**Hold-down for a 35 kg vehicle battery**
- One goes across each battery, 300 a year in all.
- The battery's lid is 407 long and 174 wide. The hold-down lies along the length, 39 off the lid's centre line.
- An M8 threaded rod rises beyond each end of the lid, 222 from the middle.
- The poles stand on the lid's centre line, 165 either side of the middle. Their insulated covers are up to 28 across.
- Power leads cross above it. Their stand-off clips have M5 studs 6 long and belong 85 either side of the middle.
- Worst load: the battery thrown upward with its own weight, 343 N, on a van's floor.
- A dropped lead or tool must not easily find bare metal here.

A flat bar across the lid is enough: 472 x 30 x 8 in S235, laser-cut, with a 9 mm hole for each rod.

I size it for the lid pushing only at the middle. 343 N x 444 / 4 = 38 N m, and the section modulus of 320 mm³ gives 119 N/mm², half the yield. At the M5 holes the moment is down to 23.5 N m, or 88 N/mm² on the reduced width. The 8 mm thickness also gives the clips' studs full thread without nuts underneath, where they would dig into the lid.

At 30 wide, the bar's edge stays 24 from the poles' centre line, so it passes a cover by 10. Finally it is powder coated, because bare steel beside battery poles invites a short circuit.

The model, in build123d:

```python
"""Battery strap. Holds a battery down"""

from build123d import *

Z = Vector(0, 0, 1)
SIDES = (-1, 1)  # left, right
CUT = Mode.SUBTRACT


def about(size, middle=0):
    return middle - size / 2, middle + size / 2


CLEAR = {3: 3.4, 4: 4.5, 5: 5.5, 6: 6.6, 8: 9, 10: 11, 12: 13.5, 16: 17}
THICK = 8
CROSSING_Y = 85
STRAP_Y = 222
STRAP_W = 30


def place(point, way=Z, across=None):
    """A place whose z points along way."""
    return Location(Plane(Vector(point), x_dir=across, z_dir=way))


def rods(d, points, way, length, mode=Mode.ADD):
    with Locations(*[place(p, way) for p in points]):
        Cylinder(d / 2, length, align=(Align.CENTER, Align.CENTER, Align.MIN), mode=mode)


def holes(d, points, way=Z, depth=12):
    """Holes that begin at the points and run along way."""
    rods(d, [Vector(p) - way * 0.01 for p in points], way, depth + 0.01, CUT)


def outline(points):
    """A sketch through (u, v) or (u, v, corner radius)."""
    with BuildSketch() as sketch:
        Polygon(*[p[:2] for p in points], align=None)
        for u, v, radius in [p for p in points if len(p) == 3]:
            fillet(sketch.vertices().sort_by_distance((u, v, 0))[0], radius)
    return sketch.sketch


def oblong(us, vs, radius=0):
    return [(u, v, radius) if radius else (u, v) for u, v in ((us[0], vs[0]), (us[1], vs[0]), (us[1], vs[1]), (us[0], vs[1]))]


def prism(points, height, plane=Plane.XY, mode=Mode.ADD):
    extrude(plane * outline(points), height, dir=plane.z_dir, mode=mode)


def grid(us, vs):
    return [(u, v) for u in us for v in vs]


with BuildPart() as part:
    prism(oblong(about(STRAP_W), about(2 * STRAP_Y + 28), 5), THICK)
    holes(CLEAR[8], [(0, s * STRAP_Y) for s in SIDES])
    holes(5, grid([0], about(2 * CROSSING_Y)))

result = part.part
```
